A robot vacuum's brush roll needs a working surface that lifts crumbs and hair from hard floor and carpet.
- It sits on an ABS tube, 22 mm outside, wall 1.8 mm, 183 mm long. It must not slip or creep on the tube.
- The roll turns in a chamber of 51 mm; the air leaves through an opening 42 mm wide in the middle of its top. Behind the roll, the edge of the head's sole comes within 24.5 mm of its axis.
- On hard floor the axis runs 23 mm above the floor. The surface should press on it by about 1 mm.
- Speed 1,500 rpm. Torque 0.06 N m, for moments 0.135 N m.
- It should run evenly, without hammering on tiles.
- At the right end it meets a soft side brush.
- Grit, hair, some damp. Rinsed by the owner.
- One per robot, 30,000 a year.

Bristles hold hair; smooth soft fins shed it more easily and wipe the floor clean. They are TPE, injected round the tube, so the bond carries the torque and nothing can creep.

Five fins stand on a sleeve 1.6 mm thick. They reach a diameter of 48 mm: 1 mm into the floor, 1.5 mm clear of the chamber and 0.5 mm clear of the sole's edge. Each is 11.4 mm high and tapers from 2.6 mm at the root to 1.3 mm at the tip, so the tip gives way over grit while the root stands up. Bending still strains the root most, and a soft fin that bends 25 times a second is apt to tear from a sharp corner there. So the root's corners have a radius of 1 mm.

Straight fins would slap the floor 125 times a second. These twist by 72° in each half of the roll, and the next fin is 72° away, so each half always has one fin under the axis, which keeps the load even. With 130° from end to end it wouldn't be quite even: in each step of 72°, two fins would stand under the axis for 58° and only one for the other 14°.

A twist that ran one way would push crumbs and hair toward one end of the roll, up to 70 mm from the opening in the middle. So the twist is mirrored about the middle, with the fins' outer ends first on the floor, and both halves sweep toward the opening.

The mould opens in two halves, and the soft fins flex out of it despite the twist.

The model, in build123d:

```python
"""Brush fins. Helical rubber fins on a sleeve, moulded over the roller tube.

y runs along the roll's axis, from the robot's middle toward its left.
"""

import math
from build123d import *

DRAFT = 0.6
BRUSH_D = 48
FINS = 5
FIN_TWIST = 360 / FINS  # each way from the middle, so that each half always has one fin under the axis
TUBE_D = 22
TUBE_Y = (-90.8, 92.5)


def polar(centre, radius, degrees):
    return centre[0] + radius * math.cos(math.radians(degrees)), centre[1] + radius * math.sin(math.radians(degrees))


def discs(centres, d):
    with BuildSketch() as sketch:
        with Locations(*centres):
            Circle(d / 2)
    return sketch.sketch


def plane(axis, at):
    """Sketches across x are in (y, z), across y in (x, z), across z in (x, y)."""
    return {"x": Plane.YZ.offset(at), "y": Plane.XZ.offset(-at), "z": Plane.XY.offset(at)}[axis]


def prisms(axis, sketches, start, end, taper=0):
    """Sketches extruded along an axis from start to end, narrowing by the draft angle."""
    way = Vector(*[(end - start) * (axis == a) for a in "xyz"])
    solids = []
    for sketch in sketches if isinstance(sketches, list) else [sketches]:
        for face in sketch.faces():
            face = face.moved(plane(axis, start).location)
            solid = Solid.extrude(face, way)
            if taper:
                walls = [f for f in solid.faces() if abs(f.normal_at().dot(way.normalized())) < 0.5]
                solid = solid.draft(walls, Plane(face.center(), z_dir=way), taper)
            solids.append(solid)
    return solids


def pocket(axis, sketches, mouth, floor, taper=DRAFT):
    add(prisms(axis, sketches, mouth, floor, taper), mode=Mode.SUBTRACT)


def bore(axis, centres, d, mouth, floor):
    pocket(axis, discs(centres, d), mouth, floor, 0)


start, end = TUBE_Y[0] + 0.8, TUBE_Y[1] - 1
middle = (start + end) / 2
root, tip, step = TUBE_D / 2 + 1.6, BRUSH_D / 2 - 0.02, 360 / FINS
with BuildSketch(plane("y", end)) as section:
    with BuildLine():
        for k in range(FINS):
            at = lambda r, off: polar((0, 0), r, k * step + off)
            Polyline(at(root, -6), at(tip, -1.6), at(tip, 1.6), at(root, 6))
            ThreePointArc(at(root, 6), at(root, step / 2), at(root, step - 6))
    make_face()
    fillet(section.vertices().filter_by(lambda corner: math.hypot(corner.X, corner.Y) < tip - 1), 1)  # the fins' roots, where bending strains them most
with BuildPart() as fins:
    # the outer ends are first on the floor, so both halves sweep toward the middle
    add(Solid.extrude_linear_with_rotation(section.sketch.face(), (0, end, 0), (0, middle - end, 0), FIN_TWIST))
    mirror(about=plane("y", middle))
    bore("y", [(0, 0)], TUBE_D, start, end)

result = fins.part
```
